- Closes the outer end of a drone's arm and spreads the light of a navigation lamp, so that the pilot sees it from the side as well as from ahead.
- Arm end: metal, 48 mm outside, with a 36 mm bore.
- Two M3 screws point inward from opposite sides, 4 mm behind the end face. Their tips stop 17.5 mm from the axis.
- Lamp: a disc 29.8 mm across and 4 mm high over its LEDs, fitted from behind, 8 mm behind the end face.
- It must not fly off if its adhesive fails.
- Sun, rain, drifting spray, motor vibration and knocks in transport.
- 600 a year.

It must pass light, scatter it and take knocks, so I choose opal polycarbonate. It is round all over and can be turned from rod, which avoids a mould at 600 a year. The rod must be a UV-stabilised grade, because plain polycarbonate yellows and turns brittle in the sun. Solvents and wetting agents in the spray can crack it where turning has left stress, so the lenses must be annealed after turning; that lowers the risk but does not end it.

The head is 45 mm across, inside the arm's 48 mm rim, and 15 mm long with a 10 mm edge radius, so light also leaves sideways. Behind it an 8 mm spigot of 35.84 mm enters the 36 mm bore and leaves 0.08 mm all round for adhesive. A 30 mm pocket, 14 mm deep, takes the lamp and leaves 10 mm of air in front of its LEDs; the face is 9 mm thick.

A groove in the spigot, 3.5 mm wide and 34 mm across its floor, faces the two screws. Their tips enter it by 0.4 mm and stop 0.5 mm short of the floor. They hold the lens if the bond fails, yet never press on the plastic.

The model, in CadQuery:

```python
"""Tip lens."""

import cadquery as cq

LEAD_IN = 0.5
LENS_D, LENS_L, LENS_EDGE, LENS_SPIGOT_D, LENS_SPIGOT_L, LENS_BORE, LENS_DEPTH = 45, 15, 10, 36, 8, 30, 14
LENS_SPIGOT_R = LENS_SPIGOT_D / 2 - 0.08  # leaves room for glue
LENS_SCREW_Z = -4
LENS_GROOVE_W = 3.5
LENS_GROOVE_D = 34

near, far = LENS_SCREW_Z + LENS_GROOVE_W / 2, LENS_SCREW_Z - LENS_GROOVE_W / 2
lens = (
    cq.Workplane("XZ")
    .moveTo(0, LENS_L)
    .lineTo(LENS_D / 2 - LENS_EDGE, LENS_L)
    .tangentArcPoint((LENS_D / 2, LENS_L - LENS_EDGE), relative=False)
    .lineTo(LENS_D / 2, 0)
    .lineTo(LENS_SPIGOT_R, 0)
    .lineTo(LENS_SPIGOT_R, near)
    .lineTo(LENS_GROOVE_D / 2, near)
    .lineTo(LENS_GROOVE_D / 2, far)
    .lineTo(LENS_SPIGOT_R, far)
    .lineTo(LENS_SPIGOT_R, LEAD_IN - LENS_SPIGOT_L)
    .lineTo(LENS_SPIGOT_R - LEAD_IN, -LENS_SPIGOT_L)
    .lineTo(LENS_BORE / 2, -LENS_SPIGOT_L)
    .lineTo(LENS_BORE / 2, LENS_DEPTH - LENS_SPIGOT_L)
    .lineTo(0, LENS_DEPTH - LENS_SPIGOT_L)
    .close()
    .revolve(360, (0, 0, 0), (0, 1, 0))
)

result = lens
```
